This is the washable wiping layer of a window cleaning robot: it is used damp, rubs over the glass under 7 N, and the owner pulls it off by hand after each clean. Above it is a flat plate faced with hook tape, 239 mm square outside with a 176 x 156 mm opening, 2 mm above the glass. Measured from the robot's centre, squeegee holders inside the opening reach ±85 mm across and ±75.4 mm lengthwise, and rollers 17 mm across stand at (±115, ±115) mm and can move 3 mm lengthwise toward the centre; the rollers reach ±123.5 mm, and the layer should wipe as near to a window frame as it can without touching first when the robot runs along one. 100,000 a year go out with the robots.

The layer has to hold water, follow the glass and grip hook tape. A laminate of microfibre, thin foam and loop backing does all three at 2 mm thick. It is flat, so it is die-cut from the roll in one stroke.

The outside is 242 mm square, which puts its edge 2.5 mm behind the rollers. The opening is 174 x 154 mm. That clears the squeegee holders by 2 mm at the sides and 1.6 mm at the ends, and covers the edge of the hook tape. The bands left are 34 mm wide at the sides and 44 mm at front and rear. Over about 30,000 mm² the 7 N make 0.23 kPa.

The corners are notched with a 17.5 mm radius about (118, 118). A roller pushed in by 3 mm still has about 2 mm of room. The notches' ends and the opening's corners are rounded by 4 mm, so that they don't start to tear when the pad is peeled off.

The part in CadQuery (millimetres):

```python
"""Pad."""

import cadquery as cq

PAD_W = 242
PAD_T = 2
PAD_NOTCH_R = 15.5
PAD_OPENING = (174, 154)
CORNER = 115

notches = (
    cq.Workplane("XY")
    .polarArray((CORNER + 3) * 2**0.5, 45, 360, 4)
    .circle(PAD_NOTCH_R + 2)
    .extrude(PAD_T)
)

opening = cq.Workplane("XY").rect(*PAD_OPENING).extrude(PAD_T).edges("|Z").fillet(4)

# microfibre, foam and loop backing as one layer
pad = (
    cq.Workplane("XY")
    .rect(PAD_W, PAD_W)
    .extrude(PAD_T)
    .cut(notches)
    .edges("|Z")
    .fillet(4)
    .cut(opening)
)

result = pad
```
